Foam rings of round section, 127 mm across and 19 mm thick, are pushed along the floor into a robot and must climb onto its lowest belt roller. We need one guide a year that centres them and lifts their front edge. Heights are from the floor and distances ahead of the roller's axis. The axis is 21 mm up, and the belt's surface is 15 mm from it; flanges at the roller's ends reach 16.5 mm from it. The front edge should meet the belt near axis height. Rings arrive up to 25 mm off centre. Side plates stand with inner faces 82.9 mm either side of the middle; each has two 3.2 mm holes, 26 mm ahead, 16 and 36 mm up. The floor is foam mat, and the driver should be able to see a jam.

One printed piece combines a ramp with two wings. Clear PETG lets the driver see the ring, and the flat underside lies on the print bed.

The ramp rises from 2.6 to 14 mm over 16 mm of length. A ring's section has a radius of 9.5 mm, so its edge touches the belt when the section's centre is still 24.5 mm ahead of the axis. The ramp is 9.4 mm high there, and on its slope of 35.5° the centre lies 9.5 / cos 35.5° = 11.7 mm higher. The edge thus meets the belt at 21 mm, level with the axis. The ramp's rear face stops about 3 mm short of the belt.

The wings narrow from 186 to 132 mm. That catches a ring 29 mm off centre and leaves it 5 mm of play at the throat. They are about 1.7 mm thick in front. Beside the ramp they become solid blocks 17 mm wide, which stop 1.5 mm short of the roller's flanges and take thread-forming screws from the side plates.

The underside clears the floor by 2 mm. More would raise the ramp's front edge towards the ring's middle, but this little may catch on mat joints.

The part in build123d (millimetres):

```python
"""Scoop. A lip ahead of the lowest roller, between two wings.

x is measured from the middle and z from the floor. The roller's axis is at y = -158, and ahead is towards -y."""

import math
from build123d import *

LEFT, RIGHT = 1, -1
SIDES = {LEFT: "Left", RIGHT: "Right"}
X = Vector(1, 0, 0)
CUT = Mode.SUBTRACT
PILOT = {2.9: 2.3, 3.5: 2.8}  # pilot holes of thread-forming screws
BEARING_BODY = 6.35
STACK = 12.7
PLATE_T = 6
STACK_X = 6.5 * STACK  # inner face of the bearings in the side plates
PLATE_OUT = STACK_X + BEARING_BODY
PLATE_IN = PLATE_OUT - PLATE_T
SCOOP_Z, SCOOP_TIP, SCOOP_CREST, SCOOP_REAR = 2, (-192, 2.6), (-176, 14), -175  # a clear lip lifts a ring's nose to the middle of the lowest roller
SCOOP_MOUTH, SCOOP_THROAT, SCOOP_WALL = (93, -224, 22), (66, -182, 44), 2  # x, y and height of the wings that centre it
SCOOP_SCREWS = [(-184, 16), (-184, 36)]


def rod(d, start, way, length, mode=Mode.ADD):
    """A cylinder that runs from start along way."""
    with Locations(Plane(start, z_dir=way).location):
        Cylinder(d / 2, length, align=(Align.CENTER, Align.CENTER, Align.MIN), mode=mode)


def rounded(corners):
    """A face through corners (x, y) or (x, y, radius)."""
    points, ends, edges = [Vector(*c[:2]) for c in corners], [], []
    for k, (corner, point) in enumerate(zip(corners, points)):
        back, on = (points[k - 1] - point).normalized(), (points[(k + 1) % len(points)] - point).normalized()
        radius, half = corner[2] if len(corner) > 2 else 0, math.acos(back.dot(on)) / 2
        ends.append((point + back * radius / math.tan(half), point + on * radius / math.tan(half)))
        if radius:
            edges.append(Edge.make_three_point_arc(ends[k][0], point + (back + on).normalized() * radius * (1 / math.sin(half) - 1), ends[k][1]))
    edges += [Edge.make_line(ends[k - 1][1], ends[k][0]) for k in range(len(ends))]
    return upward(Face(Wire(edges)))


def upward(face):
    return face if face.normal_at().Z > 0 else -face


(mouth, front, low), (throat, rear, high), tip_y, wide = SCOOP_MOUTH, SCOOP_THROAT, SCOOP_TIP[0], PLATE_IN
with BuildPart() as scoop:
    for side in SIDES:
        with BuildSketch(Plane.XY.offset(SCOOP_Z)):
            inside = [(mouth, front), (throat, rear), (throat, SCOOP_CREST[0])]
            outside = [(wide, SCOOP_CREST[0]), (wide, tip_y), (throat + SCOOP_WALL + (mouth - throat) * (tip_y - rear) / (front - rear), tip_y), (mouth + SCOOP_WALL, front)]
            add(rounded([(side * x, y) for x, y in inside + outside]))
        extrude(amount=high - SCOOP_Z)
    with BuildSketch(Plane.YZ):
        add(rounded([(front, low), (tip_y, high), (front, high)]))
    extrude(amount=2 * wide, both=True, mode=CUT)
    with BuildSketch(Plane.YZ):
        add(rounded([(tip_y, SCOOP_Z), (SCOOP_REAR, SCOOP_Z), (SCOOP_REAR, SCOOP_CREST[1]), SCOOP_CREST, SCOOP_TIP]))
    extrude(amount=wide, both=True)
    for side in SIDES:
        for centre in SCOOP_SCREWS:
            rod(PILOT[2.9], (side * wide, *centre), X * -side, 10, CUT)

result = scoop.part
```
